Two of these make one folding propeller on the drone, turning anticlockwise seen from above. Datum: the blade's pivot axis at the middle of the root's thickness, x toward the tip. The rotor axis is at x = −22.

The pivot runs in a knurled bronze bush, 8 mm outside and 6.5 mm long. The root lies between flat washers as far apart as the bush is long, plus 0.3 mm of play. Toward the rotor axis, the hub leaves a 10.8 mm radius about the pivot. The next propeller's axis is 650 mm away, and I want at least 30 mm between tips.

A pair lifts 53 N in a loaded hover at 4,100 rpm and 106 N at 5,800, where each blade pulls 1.7 kN on its pivot. Expect spray, dust and the odd twig. 480 a year, at a price that lets farmers keep spares.

Cheap spares and 480 a year point to injection moulding. PA6-GF30 is stiff for a moulded plastic and tough against twigs. The blade is moulded round its knurled bush, which then can't work loose.

The root is 6.5 mm thick, as long as the bush, with a 10 mm radius and 1.5 degrees of draft each way from its middle. Beside the bush, 12 by 6.5 mm of plastic takes the pull: 1,700/78 = 22 MPa.

The tip is 282.5 mm from the pivot, so neighbouring tips pass 41 mm apart. An oval neck about 20 by 6 mm turns gradually into a cambered aerofoil with a largest chord of 55 mm. The pitch falls from about 17 degrees there to 7 at the tip, because the outer part moves faster. Thickness falls to about 1.4 mm at the tip, and the trailing edge is 0.8 mm so that it fills.

Lift also bends the neck, while the outward pull straightens it. That balance needs a spin test.

CAD program (build123d, mm):

```python
"""Blade CCW."""

import functools
import math
from build123d import *

ROOT_R, ROOT_L, ROOT_T, ROOT_DRAFT = 10, 11, 6.5, 1.5
BLADE_BUSH_D = 8
CAMBER, TRAILING_T = 0.05, 0.8
BLADE = [(7, 9.6, 0, -9.6, 0, 6.2, 1), (14, 10, 0.3, -10.5, -0.6, 6.3, 1), (22, 12, 1.2, -14, -2.6, 6, 0.7),
         (32, 17, 2.6, -22, -6.4, 5.4, 0.35), (43, 20, 3.6, -29, -10, 4.8, 0.1), (56, 21, 4, -32, -12, 4.4, 0),
         (72, 20.5, 3.8, -31, -11, 4.2, 0), (95, 19, 3.2, -28, -8.6, 3.9, 0), (125, 17.3, 2.5, -24.5, -6.2, 3.5, 0),
         (160, 15.4, 1.9, -21, -4.5, 3.1, 0), (195, 13.5, 1.5, -17.5, -3.4, 2.7, 0), (225, 12, 1.2, -14.5, -2.6, 2.4, 0),
         (250, 10.7, 1, -12, -2, 2.1, 0), (267, 9.6, 0.9, -10.4, -1.6, 1.9, 0), (277, 7.8, 0.7, -9.4, -1.4, 1.7, 0),
         (282.5, 4, 0.3, -8.8, -1.2, 1.5, 0)]


def camber_point(row, u):
    """The point of a blade section's middle line at the share u of its chord."""
    span, lead_y, lead_z, trail_y, trail_z, _, neck = row
    arch = 4 * CAMBER * (1 - neck) * (lead_y - trail_y) * u * (1 - u)
    return Vector(span, lead_y + (trail_y - lead_y) * u, lead_z + (trail_z - lead_z) * u + arch)


def blade_section(row):
    thick, neck = row[5:]
    points = []
    for step in range(-10, 11):
        u = 1 - math.cos(math.pi * step / 20)
        foil, oval = 2.6 * math.sqrt(u) * (1 - u), 2 * math.sqrt(u * max(1 - u, 0))
        half = (thick - TRAILING_T / 2) / 2 * (foil + (oval - foil) * neck) + TRAILING_T / 2 * u
        points.append(camber_point(row, u) + Vector(0, 0, math.copysign(half, step)))
    return Face(Wire([Edge.make_spline(points, parameters=list(range(21))), Edge.make_line(points[-1], points[0])]))


@functools.cache
def make_blade_ccw():
    with BuildPart() as blade:
        loft([blade_section(row) for row in BLADE])
        with BuildSketch() as root:
            Circle(ROOT_R)
            Rectangle(ROOT_L, 2 * ROOT_R, align=(Align.MIN, Align.CENTER))
        extrude(amount=ROOT_T / 2, both=True, taper=ROOT_DRAFT)
        Cylinder(BLADE_BUSH_D / 2, ROOT_T, mode=Mode.SUBTRACT)  # moulded round its bush
    return blade.part


result = make_blade_ccw()
```
